Parents open this door under a toy quadcopter to reach its 14 g lithium cell. Toy rules want a tool to open it and no loose screw afterwards, and it must stay shut in a 1 m drop.

From the craft's middle on the floor, nose +y, in mm: the opening in the belly is 28.2 wide, y -19.8 to 39.2, outer face z 13.5. Behind it a notch 16.6 wide runs back to y -25.7, where the 0.9 thick belly offers an edge; there is room up to z 24. Slots 2.6 wide in both side walls, x 14.1 to 15.8, take a hinge axis at y 35, z 17.5. The cell, 25 wide, y -19.3 to 22.7, rests on the door at z 14.4 and needs air. At (4.8, -22.7) a leg comes down to z 14.4; its M1.6 thread starts at z 16.5, above a 2 mm clearance bore. Its screw is M1.6 x 5, necked to 1.2 for 3 under the head. The door should swing 90°.

Hinge, catch and door can be one ABS moulding. The parting steps to the middle of the hinge pins and into the catch, so the mould opens straight.

The plate is 0.9 mm thick with twelve vent slots. Side flanges, 5.3 mm high at the hinge and 1.8 at the rear, stiffen it and pass just under 0.4 mm beside the cell. Pins of 2.4 mm stand in the slots, and the front edge curls round them at a 4 mm radius so that it can roll past the opening's edge.

The catch is a folded spring in the notch, with an outer leg about 1.1 mm thick at its root and a barb that hooks 0.6 mm over the belly. Bent alone over 8.1 mm, that leg would strain 1.5 x 1.1 x 0.6 / 8.1² = 1.5 %, which ABS stands, and the inner leg shares it.

Beside the catch an ear has a closed 1.3 mm hole. The screw's 1.6 mm thread is driven through once; after that the neck turns freely and the screw can't fall out.

CAD program (build123d, mm):

```python
"""Battery door."""

import math
from build123d import *

SEAM = 24  # where the shells meet
WALL = 0.9
DRAFT = 1  # degrees
BELLY_BOTTOM = 13.5
CELL_L = 42
CELL_REAR = -19.3
FLOOR = BELLY_BOTTOM + WALL
BAY_HALF = 14.1
BAY_REAR = -19.8
HINGE_Y, HINGE_Z, PIN_D, KNUCKLE_WIDTH, CURL, PLAY = 35, 17.5, 2.4, 1.4, 1.3, 0.2
FLANGE_FRONT, FLANGE_REAR = 5.4, 1.8  # heights of the door's stiffening sides
KNUCKLE_R = HINGE_Z - BELLY_BOTTOM
NOTCH_HALF, LATCH_EDGE = 8.3, -25.7  # latch and door screw lie behind the bay's rear wall
LATCH_X, LATCH_WIDTH, LATCH_TOP, LATCH_LEG, LATCH_ROOT, BARB = -4, 7.8, 23.7, 1, 1.4, 0.6
DOOR_SCREW_AT = (4.8, -22.7)
DOOR_SCREW_NECK = (1.2, 3)
PAD_AT = (0, CELL_REAR + CELL_L / 2)


def level(z):
    return Plane.XY.offset(z)


def rib(length, width, tip, root, draft=DRAFT):
    """A drafted rib or core blade, length x width at its tip."""
    grow = 2 * abs(root - tip) * math.tan(math.radians(draft))
    return Solid.make_loft([Wire.make_rect(length, width, level(tip)), Wire.make_rect(length + grow, width + grow, level(root))], ruled=True)


def at(places, shape):
    return [(place if isinstance(place, Location) else Pos(*place)) * shape for place in places]


def latch_outline():
    """The door's springy catch, seen from the side: up from the door behind the bay's rear wall, over, and down past the barb to the finger tab."""
    face, outer, t = BAY_REAR - 0.3, LATCH_EDGE + PLAY, LATCH_LEG
    inner = face - LATCH_ROOT
    root = [(face + 1, BELLY_BOTTOM), (face + 1, FLOOR), (face, FLOOR)]
    top = [(face - 0.3, LATCH_TOP - 0.7), (face - 1, LATCH_TOP), (outer + 1.1, LATCH_TOP)]
    barb = [(outer + 0.4, FLOOR + 3.6), (LATCH_EDGE - BARB, FLOOR + 0.9), (LATCH_EDGE - BARB, FLOOR + 0.12), (outer, FLOOR + 0.12)]  # the gap lets it swing
    tab = [(outer, BELLY_BOTTOM - 1), (outer + t + 0.1, BELLY_BOTTOM - 1)]
    gap = [(outer + t + 1.1, LATCH_TOP - 1.1), (inner - 0.2, LATCH_TOP - 1.1), (inner, FLOOR), (inner + 0.1, BELLY_BOTTOM)]
    return [*root, *top, *barb, *tab, *gap]


half = BAY_HALF - PLAY
with BuildPart() as latch:
    with BuildSketch(Plane.YZ):
        Polygon(*latch_outline(), align=None)
    extrude(amount=LATCH_WIDTH + 1, both=True)
    add(Pos(LATCH_X, BAY_REAR) * rib(LATCH_WIDTH - 0.3, 20, SEAM, BELLY_BOTTOM - 1, 0.7), mode=Mode.INTERSECT)
with BuildPart() as flange:
    with BuildSketch(Plane.YZ):
        front, rear = HINGE_Y - PIN_D / 2, BAY_REAR + 2
        Polygon((rear, FLOOR - 0.3), (front, FLOOR - 0.3), (front, FLOOR + FLANGE_FRONT - 0.1), (rear + 0.5, FLOOR + FLANGE_REAR), align=None)
    extrude(amount=WALL, both=True)
    add(rib(WALL, 80, FLOOR + FLANGE_FRONT, BELLY_BOTTOM, 0.7), mode=Mode.INTERSECT)
with BuildPart() as door:
    with BuildSketch(level(BELLY_BOTTOM)) as plate:
        with Locations((0, BAY_REAR + PLAY)):
            Rectangle(2 * half, HINGE_Y - BAY_REAR - PLAY, align=(Align.CENTER, Align.MIN))
        fillet(plate.vertices().group_by(Axis.Y)[0], 1)
        with Locations(DOOR_SCREW_AT):  # the ear; the screw's thread is driven through its hole, and then keeps it captive
            with Locations((0, 1)):
                RectangleRounded(2 * (NOTCH_HALF - PLAY - DOOR_SCREW_AT[0]), 2 * (DOOR_SCREW_AT[1] + 1 - LATCH_EDGE - PLAY), 1)
            Circle(DOOR_SCREW_NECK[0] / 2 + 0.05, mode=Mode.SUBTRACT)
        with Locations(PAD_AT), GridLocations(12, 6, 2, 6):
            SlotOverall(8, 2, mode=Mode.SUBTRACT)  # vents
    extrude(amount=WALL)
    with BuildSketch(Plane.YZ):  # the edge curls round the hinge
        with Locations((HINGE_Y, HINGE_Z)):
            Circle(KNUCKLE_R)
            Circle(KNUCKLE_R - CURL, mode=Mode.SUBTRACT)
            Rectangle(KNUCKLE_R, KNUCKLE_R, align=(Align.MIN, Align.MAX), mode=Mode.INTERSECT)
    extrude(amount=half - KNUCKLE_WIDTH, both=True)
    for sx in (1, -1):
        with BuildSketch(Plane.YZ.offset(sx * half)):
            with Locations((HINGE_Y, HINGE_Z)):
                Circle(KNUCKLE_R)
            with Locations((HINGE_Y - PIN_D, FLOOR + FLANGE_FRONT)):
                Rectangle(10, 10, align=(Align.MIN, Align.MAX), mode=Mode.INTERSECT)
        extrude(amount=-sx * KNUCKLE_WIDTH)
    add(at([(half - 0.55, 0), (0.55 - half, 0)], flange.part))
    with Locations(*[Location((sx * (half + 0.6), HINGE_Y, HINGE_Z), (0, 90, 0)) for sx in (1, -1)]):
        Cylinder(PIN_D / 2, 2)
    add(latch.part)

result = door.part
```
